This piece carries the output shaft of a small planetary gearbox and is the face by which the gearbox is mounted.

- Datum: the mounting face, with sizes rearward.
- Mounting: the support has a recess 32 mm across and 3 mm deep, and four M5 screws on a 40 mm circle that reach 9.5 mm in.
- Two ball bearings, 12 × 32 × 10, at 1 to 11 mm and 20 to 30 mm. They take 2.8 kN and 1.7 kN radially in a crash stop, and 100 N axially. They must stay centred when warm.
- Ring gear: 52 mm outside, front face at 24 mm, with a 37 mm bore 6.2 mm deep. It must run true to the bearings.
- Four M3 × 50 screws on a 43 mm circle, midway between the M5 screws, clamp the ring to a tapped piece that begins at 62 mm.
- A 3 mm dowel on the same circle, 22.5° from one M3 screw, clocks the ring.
- 1,000 a year.

The ring must be true to both bearings, so the bearing seats and the ring's spigot are turned in one chucking, from 6061-T6.

Aluminium grows more than the bearings when warm. The seat is therefore 31.98 mm, and the bearings go in with the housing heated. A 27 mm lip in front and a circlip groove at 11 mm locate the front bearing. The rear one sits in the same plain bore.

The ring's spigot is 36.98 mm and 6 mm long. The mounting spigot is 31.96 × 2.7 mm, which leaves the 3 mm recess clear at its floor. The M5 threads are 11 mm deep for the 9.5 mm of screw.

The M3 heads sink 19 mm into 6 mm counterbores. That leaves 5 mm of metal under them and brings 7 mm of thread into the far piece. The dowel hole is 2.97 mm, so the dowel is tight here.

The model, in CadQuery:

```python
"""Bearing housing."""

import math
import cadquery as cq

RING_X = 24
GEARBOX_D = 52
EDGE, LEAD_IN = 0.3, 0.5  # chamfers of free edges and of seats
PILOT_PLAY = 0.04  # off the diameter of a spigot
CLEARANCE = {2.5: 2.9, 3: 3.4, 4: 4.5, 5: 5.5}  # ISO 273 medium
PITCH = {2.5: 0.45, 3: 0.5, 4: 0.7, 5: 0.8}  # ISO 261 coarse
SQUARE, DIAGONAL = (0, 90, 180, 270), (45, 135, 225, 315)
SPIGOT_D, SPIGOT_H, MOUNT_CIRCLE, MOUNT_DEPTH = 32, 2.7, 40, 11
OUTPUT_BEARING = (12, 32, 10)
OUTPUT_BEARING_D, OUTPUT_BEARING_W = OUTPUT_BEARING[1:]
OUTPUT_LIP_D = 27
OUTPUT_SEAT_D = OUTPUT_BEARING_D - 0.02  # the middle of N7, so that the carrier stays centred in the ring when the aluminium is warm; lip and circlip locate the front bearing
OUTPUT_BEARINGS_X = (1, 20)  # the front one takes 2.8 kN in a crash stop, of a static rating of 3.1
OUTPUT_CLIP = (33.7, 5.4, 3.2, 6.6, 2.5)
BORE_GROOVE_W = 1.3
SPACER_X, OUTPUT_SHOULDER_X = (x + OUTPUT_BEARING_W for x in OUTPUT_BEARINGS_X)
RING_SEAT_D = 37
RING_PILOT_D = RING_SEAT_D - 0.02  # h7: it centres the ring on the output bearings
GEAR_SCREW_CIRCLE = 43
GEAR_SCREW_SEAT = 19
DOWEL_D = 3
DOWEL_ANGLE = 22.5
DOWEL_DEPTH = 4.5
DOWEL_TIGHT = DOWEL_D - 0.03
BEARING_HOUSING = (
    [(SPIGOT_D - PILOT_PLAY, -SPIGOT_H, EDGE), (SPIGOT_D - PILOT_PLAY, 0), (GEARBOX_D, 0, LEAD_IN), (GEARBOX_D, RING_X, EDGE),
     (RING_PILOT_D, RING_X), (RING_PILOT_D, OUTPUT_SHOULDER_X, EDGE)],
    [(OUTPUT_LIP_D, -SPIGOT_H, EDGE), (OUTPUT_LIP_D, OUTPUT_BEARINGS_X[0]), (OUTPUT_SEAT_D, OUTPUT_BEARINGS_X[0]), (OUTPUT_SEAT_D, OUTPUT_SHOULDER_X, LEAD_IN)],
)
HOUSING_CLIP_GROOVE = (OUTPUT_CLIP[0], SPACER_X, BORE_GROOVE_W)


def polar(radius, angle):
    return radius * math.cos(math.radians(angle)), radius * math.sin(math.radians(angle))


def bolt_circle(diameter, angles):
    return [polar(diameter / 2, angle) for angle in angles]


def contour(outside, inside):
    """The closed half section of a turned piece, as (radius, z), with its chamfers."""
    corners = outside + inside[::-1]
    spots, points = [cq.Vector(c[0] / 2, c[1]) for c in corners], []
    for k, (corner, spot) in enumerate(zip(corners, spots)):
        beside = (spots[k - 1], spots[(k + 1) % len(spots)])
        points += [spot + (other - spot).normalized() * corner[2] for other in beside] if len(corner) == 3 else [spot]
    return [(p.x, p.y) for p in points]


def turned(points):
    return cq.Workplane("XZ").polyline(points).close().revolve(360, (0, 0), (0, 1))


def blind_hole(d, depth, tapped=False):
    """The room of a blind hole down from z = 0; a tapped one is drilled three pitches deeper, at the core size."""
    core, drilled = (d - PITCH[d], depth + 3 * PITCH[d]) if tapped else (d, depth)
    steps = [(d / 2, 0), (d / 2, -depth), (core / 2, -depth)] if tapped else [(d / 2, 0)]
    return turned([(0, 0), *steps, (core / 2, -drilled), (0, -drilled - 0.3 * core)])


front = cq.Workplane("YX")  # looks out of the front face, so that holes run towards +z
rear = cq.Workplane("XY", origin=(0, 0, RING_X))

mount_hole = blind_hole(5, MOUNT_DEPTH, tapped=True).val()
mount_holes = front.pushPoints(bolt_circle(MOUNT_CIRCLE, DIAGONAL)).eachpoint(lambda loc: mount_hole.moved(loc), True)
dowel_hole = blind_hole(DOWEL_TIGHT, DOWEL_DEPTH).val()
dowel_holes = rear.pushPoints(bolt_circle(GEAR_SCREW_CIRCLE, [DOWEL_ANGLE])).eachpoint(lambda loc: dowel_hole.moved(loc), True)

groove_d, groove_x, groove_w = HOUSING_CLIP_GROOVE
clip_groove = cq.Workplane("XY", origin=(0, 0, groove_x)).circle(groove_d / 2).extrude(groove_w)

housing = (
    turned(contour(*BEARING_HOUSING))
    .cut(clip_groove)
    .cut(mount_holes)
    .copyWorkplane(front)
    .pushPoints(bolt_circle(GEAR_SCREW_CIRCLE, SQUARE))
    .cboreHole(CLEARANCE[3], 6, GEAR_SCREW_SEAT)
    .cut(dowel_holes)
)

result = housing
```
